A small brushless motor drives a conveyor roller's planetary gears at about 6,100 rpm, both ways and with up to 0.15 Nm, and its shaft carries the magnet and drives the first planets. With zero at the rear end, 698 bearings (8 x 19 x 6 mm) lie at 0 to 6 mm and 72 to 78 mm, and a ring magnet of 14 mm bore at 10 to 66 mm; the rear bearing already sits in its shield when the shaft goes in, and the front one is pressed on from the gear end. Three plastic planets of 24 teeth, module 0.5 and profile shift -0.3 run at 85.7 to 91.7 mm, 9 mm off the axis, in a fixed 60-tooth ring and must give 6 to 1, while the planet carrier's disc begins at 91.9 mm; we make 50,000 a year.

With a 60-tooth ring, 6 to 1 needs a sun of 60 / 5 = 12 teeth. At module 0.5 its root is only 5.05 mm across, which leaves little room for a bore and a key, so the sun is cut on the shaft itself.

The shaft is turned from 16MnCr5 and the sun hobbed and case-hardened. Each sun tooth meets a planet 2.5 times a turn, so it needs a hard skin over a tough core.

- **Sun:** a profile shift of +0.3 keeps 12 teeth from being undercut and matches the planets. Its tip is 7.3 mm, so the 8 mm front bearing passes over it.
- **Neck:** 5 mm, just under the tooth root, so the hob can run out. At 0.15 Nm it sees 16 × 150 / (π × 5³) = 6 MPa.
- **Journals:** the front one is 8.004 mm, for a press fit. The rear one is 7.98 mm, because it has to slip into a bearing already in place. Retaining compound fills the 0.02 mm of play, or the inner ring would creep on the turning shaft and wear it.
- **Magnet seat:** 13.96 mm, for glue, with a 15.6 mm collar as a stop.

CAD program (OpenSCAD, mm):

```openscad
// Rotor shaft.

$fn = 96;

LEAD_IN = 0.4;
SMALL = [8, 19, 6, 11.5];
TIGHT = 0.004;
PLAY = 0.04;
HOLDER_L = 12;
CARRIER_L = 130;
STATOR_L = 50;
SHIELD_L = 19;
REAR_FLOOR = 2;
FRONT_FLOOR = 7;
WAVE_T = 1;
REBATE_L = 1.5;
MAGNET_BORE = 14;
MAGNET_L = 56;
OVERHANG = 6;
MODULE = 0.5;
SHIFT = 0.3;
BACKLASH = 0.03;
SUN1_Z = 12;
FACE1 = 6;
THRUST_T = 0.5;
X_HOLDER = 22;
X_CARRIER = X_HOLDER + HOLDER_L;
X_MOTOR = X_CARRIER + CARRIER_L - REBATE_L;
X_ROTOR = X_MOTOR + REAR_FLOOR + WAVE_T;
X_STATOR = X_MOTOR + SHIELD_L;
X_RING = X_STATOR + STATOR_L + SHIELD_L;
X_FRONT_BEARING = X_RING - FRONT_FLOOR - SMALL[2];
ROTOR_L = X_RING + THRUST_T + FACE1 - X_ROTOR;

function polar(radius, angle) = radius * [cos(angle), sin(angle)];

// Points of the arc from a through b to c, in n steps.
function arc(a, b, c, n = 12) =
    let (
        u = b - a,
        v = c - a,
        centre = a + [v[1] * (u * u) - u[1] * (v * v), u[0] * (v * v) - v[0] * (u * u)] / (2 * cross(u, v)),
        p = a - centre,
        q = c - centre,
        sweep = atan2(cross(p, q), p * q)
    )
    [for (i = [0 : n])
        let (t = sweep * i / n)
        centre + [p[0] * cos(t) - p[1] * sin(t), p[0] * sin(t) + p[1] * cos(t)]];

// Outline of a 20 degree involute gear, with a tooth on +x.
module gear(teeth, shift, backlash = BACKLASH) {
    pitch = MODULE * teeth / 2;
    angle = 20;
    base = pitch * cos(angle);
    tip = pitch + MODULE * (1 + shift);
    root = pitch - MODULE * (1.25 - shift);
    half = ((MODULE * (PI / 2 + 2 * shift * tan(angle)) - backlash) / (2 * pitch) + tan(angle)) * 180 / PI - angle;
    start = max(base, root);
    flank = [for (r = [start, (start + tip) / 2, tip])
        let (roll = acos(base / r))
        [r, half - tan(roll) * 180 / PI + roll]];
    foot = flank[0][1];
    step = 360 / teeth;

    polygon([for (k = [0 : teeth - 1])
        let (mid = k * step)
        each concat(
            root < base ? [polar(root, mid - foot)] : [],
            arc(polar(flank[0][0], mid - flank[0][1]),
                polar(flank[1][0], mid - flank[1][1]),
                polar(flank[2][0], mid - flank[2][1])),
            arc(polar(flank[2][0], mid + flank[2][1]),
                polar(flank[1][0], mid + flank[1][1]),
                polar(flank[0][0], mid + flank[0][1])),
            root < base ? [polar(root, mid + foot)] : []
        )]);
}

magnet = X_STATOR - OVERHANG - X_ROTOR;
front = X_FRONT_BEARING - X_ROTOR;

// Diameter and far end of: rear journal, shoulder, magnet seat, its collar, shoulder, front journal, the hob's run-out.
rotor_steps = [
    [SMALL[0] - PLAY / 2, SMALL[2]],
    [10, magnet],
    [MAGNET_BORE - PLAY, magnet + MAGNET_L],
    [15.6, magnet + MAGNET_L + 2],
    [10, front],
    [SMALL[0] + TIGHT, front + SMALL[2]],
    [5, ROTOR_L - FACE1]
];

module shaft() {
    rotate_extrude()
        polygon(concat(
            [[0, 0], [rotor_steps[0][0] / 2 - LEAD_IN, 0]],
            [for (i = [0 : len(rotor_steps) - 1])
                let (
                    r = rotor_steps[i][0] / 2,
                    start = i == 0 ? LEAD_IN : rotor_steps[i - 1][1]
                )
                each [[r, start], [r, rotor_steps[i][1]]]],
            [[0, ROTOR_L - FACE1]]
        ));

    translate([0, 0, ROTOR_L - FACE1])
        linear_extrude(FACE1)
            gear(SUN1_Z, SHIFT);
}

shaft();
```
